This shaft guides the rotor of a flooded boat thruster. Datum: shaft axis, z aft, in mm.
- It runs in two plastic bushes whose outer thrust faces are at z -6 and 31. Their 6.00 bores close by about 0.09 once pressed in and wet.
- The rotor has a 5.00 bore from z 31.15 to 37 and must stay fixed to the shaft. A propeller wall closes the space behind z 37.
- A collar, bore 5.9 and 7 long, sits centred at z -9.65 and is held by one M3 set screw.
- A fixed nose begins at z -14.5.
- Speed is 3,500 rpm. The propeller bolts to the rotor, so the shaft carries no drive torque.
- Going astern, 39 N pulls the rotor aft; the shaft passes it to the collar.
- Salt water and fine sand reach everything. Make 60 a year.

Corrosion and running fit settle this piece: it lives in salt water and has to turn freely in plastic that swells. I turn it from 316 stainless steel.

The journal is 5.85 mm. The bushes close to about 5.91 mm, leaving 0.06 mm of play for a water film. The rotor seat is knurled to 5.08 mm, for a 0.08 mm press in the 5 mm bore. The step between them, at z 31.15, stops the rotor at the right depth when it is pressed on.

Going astern, the press fit and the collar carry 39 N, about 1.9 MPa over the rotor seat, the thinnest section. A flat 4 mm long under the set screw keeps the collar from creeping and keeps the screw's burr below the journal surface.

The shaft runs from z -13.5 to 37: 1 mm short of the nose and flush with the rotor. Both ends are chamfered, to enter bushes and rotor without scraping them.

CAD program (FreeCAD, mm):

```python
"""Propeller shaft."""

import FreeCAD as App
import Part
from FreeCAD import Vector

TUBE_ENDS = (-4, 29)
BUSH_FLANGE_T = 2
SHAFT_D, SHAFT_PLAY, SHAFT_ENDS, SHAFT_FLAT, END_PLAY = 6, 0.15, (-13.5, 37), 2.5, 0.15  # the bushes close by 0.06 when pressed and by 0.03 when wet
SHAFT_SEAT, SHAFT_PRESS, SHAFT_FLAT_L = 5, 0.08, 4
COLLAR_L = 7
ROTOR_SEAT_Z = TUBE_ENDS[1] + BUSH_FLANGE_T + END_PLAY
COLLAR_Z = TUBE_ENDS[0] - BUSH_FLANGE_T - END_PLAY - COLLAR_L / 2


def turned(points):
    """Half section of a round piece, from (radius, z) corners."""
    corners = [Vector(r, 0, z) for r, z in points]
    return Part.Face(Part.makePolygon(corners + corners[:1]))


journal, seat = (SHAFT_D - SHAFT_PLAY) / 2, (SHAFT_SEAT + SHAFT_PRESS) / 2
section = turned([(0, SHAFT_ENDS[0]), (journal - 0.4, SHAFT_ENDS[0]), (journal, SHAFT_ENDS[0] + 0.4), (journal, ROTOR_SEAT_Z), (seat, ROTOR_SEAT_Z),
                  (seat, SHAFT_ENDS[1] - 0.8), (seat - 0.3, SHAFT_ENDS[1]), (0, SHAFT_ENDS[1])])
shaft = section.revolve(Vector(0, 0, 0), Vector(0, 0, 1), 360)
# flat for the collar's set screw
flat = Part.makeBox(2, SHAFT_D, SHAFT_FLAT_L, Vector(SHAFT_FLAT, -SHAFT_D / 2, COLLAR_Z - SHAFT_FLAT_L / 2))
shaft = shaft.cut(flat)

result = shaft
Part.show(result)
```
